At the tail of a racing quadcopter this part holds a 7 g video antenna about 60 mm long and two thin receiver antennas, all of which get bent over in crashes and should spring back. It has two round 5 mm standoffs to hold on to, 30 mm apart, below a top plate; propeller tips pass 6.7 mm from each standoff's axis. Behind the line of the standoffs and below the plate's underside, the video socket's centre lies on the middle line, 11 mm back and 6 mm down, leaning 45° backward, with a 6.35 mm thread, a flange 16 x 5.7 x 1.65 mm that must not turn, and an 8 mm nut; two 3 mm tubes start 8.8 mm either side, 7.5 mm back and 9.5 mm down, leaning 28° back and 15° outward, each with an aerial wire entering from below. Yearly need: 3,000.

Springing back calls for a rubbery material, so the whole holder is TPU. It then needs no screws either: its holes are a few tenths of a millimetre under the standoffs and grip them. At 3,000 a year a mould is worth its cost.

Around the standoffs the rings are only about 4.4 mm in radius, which leaves 2 mm to the propeller tips.

The socket passes through a sloping web 2.5 mm thick. Its flange lies tight in a slot behind the web, so the antenna can be screwed on without twisting the lead. The seat outside is 11.5 mm wide, for an 8 mm nut driver.

The mould's core forms the slot and the standoff holes, and two blind holes that thin the thick places. The leaning holes would each need a slide, so they are drilled in a jig: 6.5 mm for the socket, and 2.7 mm for the tubes, with 1.8 mm below for the wire.

The model, in CadQuery:

```python
"""Antenna holder, drawn in the aircraft's coordinates: y points back and z up.
The standoffs stand at y = 78, and the top plate's underside is at z = 39.5."""

import math
import cadquery as cq

SKID_H = 7
ARM_T = 5
DECK_T = 2.5
STANDOFF_L = 25
Z_ARM_TOP = SKID_H + ARM_T
Z_DECK = Z_ARM_TOP + DECK_T
Z_TOP = Z_DECK + STANDOFF_L
POST_X, TAIL_Y = 15, 78
STANDOFF_D = 5
DRAFT, BORE_DRAFT, SHUT_OFF = 1, 0.7, 4
HOLDER_Z, HOLDER_RING_Z, HOLDER_RING_D, HOLDER_WEB_T = 28, 31, 8.5, 2.5
HOLDER_GAP, HOLDER_SEAT_W = 8.8, 11.5  # the gap lets the socket in; the seat takes an 8 mm nut driver
HOLDER_CORE_AT, HOLDER_CORE_D = (8.5, 80.5), 4
FLANGE_L = 16
FLANGE_W = 5.7
FLANGE_SLOT_DEPTH = 3
SMA_AT = (0, 89, 33.5)
SMA_LEAN = 45
SMA_HOLE = 6.5
SMA_TAIL = 8
TUBE_AT, TUBE_BACK, TUBE_OUT = (8.8, 85.5, 30), 28, 15
TUBE_D = 3
TUBE_BORE = 1.8
CAP_L = 15
SOFT_GRIP = 0.3  # the holes are about this much under their standoffs and tubes


def mirrored(corners):
    return [(-x, *rest) for x, *rest in reversed(corners)]


def across(profile, width):
    """A prism on a side profile of (y, z) points, reaching width to each side."""
    return cq.Workplane("YZ").polyline(profile).close().extrude(width, both=True)


def core_pin(x, y, top_d, height):
    """A moulded bore, wider below."""
    bottom_r = top_d / 2 + height * math.tan(math.radians(BORE_DRAFT))
    return cq.Solid.makeCone(bottom_r, top_d / 2, height, cq.Vector(x, y, HOLDER_Z))


SMA_PLACE = cq.Location(SMA_AT, (1, 0, 0), -SMA_LEAN)
TUBE_PLACES = [
    cq.Location((a * TUBE_AT[0], *TUBE_AT[1:]))
    * cq.Location((0, 0, 0), (1, 0, 0), -TUBE_BACK)
    * cq.Location((0, 0, 0), (0, 1, 0), a * TUBE_OUT)
    for a in (1, -1)
]


def holder_underside():
    """What lies under the holder: the step below its rings, the room behind its web, and the slot for the socket's flange."""
    ring = HOLDER_RING_D / 2
    web_y = SMA_AT[1] + SMA_AT[2] - HOLDER_RING_Z - (HOLDER_WEB_T + FLANGE_SLOT_DEPTH) * math.sqrt(2)
    _, peak_y, peak_z = (SMA_PLACE * cq.Location((0, -FLANGE_L / 2 - 0.3, -HOLDER_WEB_T))).toTuple()[0]
    slot = [(peak_y - peak_z + HOLDER_Z, HOLDER_Z), (peak_y + peak_z - HOLDER_Z, HOLDER_Z), (peak_y, peak_z)]
    step = [(TAIL_Y - 3 * ring, 0), (TAIL_Y + 6 * ring, 0), (TAIL_Y + 6 * ring, HOLDER_Z), (TAIL_Y + ring + 0.5, HOLDER_Z),
            (TAIL_Y + ring - 1, HOLDER_RING_Z), (TAIL_Y - 3 * ring, HOLDER_RING_Z)]
    rise, drop = 5.5, HOLDER_RING_Z - HOLDER_Z
    room = [(TAIL_Y - 2 * ring, HOLDER_Z), (web_y + drop, HOLDER_Z), (web_y - rise, HOLDER_RING_Z + rise),
            (TAIL_Y - ring - 1, HOLDER_RING_Z + rise)]
    under = across(step, 2 * POST_X)
    for profile, width, draft in ((room, HOLDER_GAP, SHUT_OFF), (slot, FLANGE_W, DRAFT)):
        top = width / 2 - (Z_TOP - HOLDER_Z) * math.tan(math.radians(draft))
        flanks = [(width / 2, HOLDER_Z), (top, Z_TOP)]
        wedge = (
            cq.Workplane("XZ", origin=(0, TAIL_Y, 0))
            .polyline(flanks + mirrored(flanks))
            .close()
            .extrude(30, both=True)
        )
        under = under.union(across(profile, width).intersect(wedge))
    return under


def holder_pins():
    """The holes for the standoffs, and two blind ones that core out the thick parts."""
    height = Z_TOP - HOLDER_Z
    return [
        *(core_pin(a * POST_X, TAIL_Y, STANDOFF_D - 1.5 * SOFT_GRIP, height) for a in (1, -1)),
        *(core_pin(a * HOLDER_CORE_AT[0], HOLDER_CORE_AT[1], HOLDER_CORE_D, height - HOLDER_WEB_T) for a in (1, -1)),
    ]


def make_holder_blank():
    """The antenna holder as moulded, drawn in its place on the tail."""
    ring = HOLDER_RING_D / 2
    half = [(9, TAIL_Y - 1.5, 3), (12.5, TAIL_Y - ring - 0.2, 3), (POST_X + ring + 0.2, TAIL_Y - ring - 0.2, ring),
            (POST_X + ring + 0.2, TAIL_Y + ring - 1, ring), (13.5, TAIL_Y + 7, 4), (13, TAIL_Y + 16, 3)]
    corners = half + mirrored(half)
    outline = cq.Sketch().polygon([(x, y) for x, y, _ in corners + corners[:1]])
    for x, y, radius in corners:
        outline = outline.reset().vertices(cq.selectors.NearestToPointSelector((x, y, 0))).fillet(radius)
    outline = outline.reset()

    sma_top = SMA_AT[1] + SMA_AT[2]
    holder = (
        cq.Workplane("XY", origin=(0, 0, HOLDER_Z))
        .placeSketch(outline)
        .extrude(Z_TOP - HOLDER_Z, taper=DRAFT)
    )
    # the top falls away behind the top plate, and steeper between the tube sockets
    holder = holder.cut(across([(TAIL_Y + 5, Z_TOP), (TAIL_Y + 18, Z_TOP - 7), (TAIL_Y + 18, Z_TOP)], 2 * POST_X))
    seat = [(sma_top - Z_TOP, Z_TOP), (sma_top - HOLDER_Z - 1.5, HOLDER_Z + 1.5), (TAIL_Y + 18, HOLDER_Z + 1.5),
            (TAIL_Y + 18, Z_TOP)]
    flanks = [(HOLDER_SEAT_W / 2, HOLDER_Z), (HOLDER_SEAT_W / 2 + 0.2, Z_TOP)]
    between = (
        cq.Workplane("XZ", origin=(0, TAIL_Y, 0))
        .polyline(flanks + mirrored(flanks))
        .close()
        .extrude(-20)
    )
    holder = holder.cut(across(seat, POST_X).intersect(between))
    holder = holder.cut(holder_underside())
    for pin in holder_pins():
        holder = holder.cut(cq.Workplane(obj=pin))
    return holder


holder = make_holder_blank().cut(
    cq.Workplane(cq.Plane(SMA_PLACE)).circle(SMA_HOLE / 2).extrude(SMA_TAIL, both=True)
)
for place in TUBE_PLACES:
    socket = cq.Workplane(cq.Plane(place)).circle((TUBE_D - SOFT_GRIP) / 2).extrude(CAP_L)
    bore = cq.Workplane(cq.Plane(place)).circle(TUBE_BORE / 2).extrude(CAP_L / 2, both=True)
    holder = holder.cut(socket).cut(bore)

result = holder
```
